The rear hook of a toy crawler hangs on two flat beams that rest, by their weight, on a slowly turning crank shaft. Each beam needs something smooth to slide on that also keeps it from wandering outward.

Distances run along the shaft from the gearbox's middle plane. The shaft is a hexagon, 2.6 mm across flats, and ends at 25 mm. A bearing rim ends at 16.0. The beam, 3.5 mm thick and 10 mm high, occupies 16.8 to 20.3 and lies on this part with its lower edge. The crank's hub, 9 mm in diameter, begins at 21.7, and its arm at 24.0. A screw head on the crank arm leaves a radius of 17 mm free.

The part turns with the shaft at 8 rpm under at most 2 N. It must go on by hand and stay put. Two per crawler, 40,000 a year.

This is a small flanged bush. Its hub, 6 mm in diameter, runs from 16.2 to 20.5 mm and carries the beam. A flange 18 mm in diameter and 1.2 mm thick then stands 0.2 mm outside the beam and keeps it in line. The flange ends where the crank's hub begins, so the crank holds the guide in place.

The bore grips the hexagon over 4 mm with a crush rib on each flat. The ribs stand 2.51 mm apart on a 2.6 mm shaft, so they take up tolerance and need no glue or screw. The inner end is a round 3.2 mm hole that leads the shaft in.

A lug on the outer face reaches to a radius of 15.5 mm, beside the crank's hub and 0.3 mm short of its arm. At 2 N and 8 rpm wear is slight, so moulded ABS will do.

CAD program (build123d, mm):

```python
"""Hook guide. z = 0 is the flange's inner face, 20.5 mm from the gearbox's middle plane; z points outward along the shaft."""

import math
from build123d import *

HOLE = 3.2
DRAFT = 0.6
HEX_SOCKET_AF, HEX_GRIP_AF, CRUSH_RIB_R = 2.7, 2.51, 0.4  # moulded hubs grip the hexagon shafts by crush ribs
HUB_GRIP = 8
CRANK_HUB_D = 9
GUIDE_R = 9
GUIDE_HUB_R = 3
GUIDE_HUB_L = 5.5
GUIDE_T = 1.2
GUIDE_LUG_L, GUIDE_LUG_W, GUIDE_LUG_H = 15.5, 5.4, 3.2


def slope(height):
    return abs(height) * math.tan(math.radians(DRAFT))


UPRIGHT = (Align.CENTER, Align.CENTER, Align.MIN)


def hex_grip(z):
    """A socket for a hexagon shaft, with a crush rib along each flat."""
    with BuildSketch(Plane.XY.offset(z)) as sketch:
        RegularPolygon(HEX_SOCKET_AF / 2, 6, major_radius=False)
        with PolarLocations(HEX_GRIP_AF / 2 + CRUSH_RIB_R, 6, 30):
            Circle(CRUSH_RIB_R, mode=Mode.SUBTRACT)
    return sketch.sketch


def post(places, d, root, tip, mode=Mode.ADD, draft=True):
    """Round posts, d across at z = root, that narrow toward z = tip."""
    with Locations(*[(x, y, min(root, tip)) for x, y in places]):
        if draft:
            ends = (d / 2, d / 2 - slope(tip - root))
            Cone(*(ends if root < tip else ends[::-1]), abs(tip - root), align=UPRIGHT, mode=mode)
        else:
            Cylinder(d / 2, abs(tip - root), align=UPRIGHT, mode=mode)


def bore(places, d, floor, mouth, draft=False):
    """Holes, d across at z = floor; long ones widen toward z = mouth."""
    post(places, d + 2 * slope(mouth - floor) * draft, mouth, floor, Mode.SUBTRACT, draft)


CENTRE = [(0, 0)]

with BuildPart() as part:
    post(CENTRE, 2 * GUIDE_R, 0, GUIDE_T, draft=False)
    post(CENTRE, 2 * GUIDE_HUB_R, 0, -GUIDE_HUB_L + GUIDE_T)
    with BuildSketch():
        with Locations((GUIDE_LUG_L / 2 + CRANK_HUB_D / 4 + 0.2, 0)):
            SlotOverall(GUIDE_LUG_L - CRANK_HUB_D / 2 - 0.4, GUIDE_LUG_W)
    extrude(amount=GUIDE_LUG_H, taper=DRAFT)
    extrude(hex_grip(GUIDE_T), -HUB_GRIP / 2, mode=Mode.SUBTRACT)
    bore(CENTRE, HOLE, GUIDE_T - HUB_GRIP / 2, GUIDE_T - GUIDE_HUB_L, draft=True)

result = part.part
```
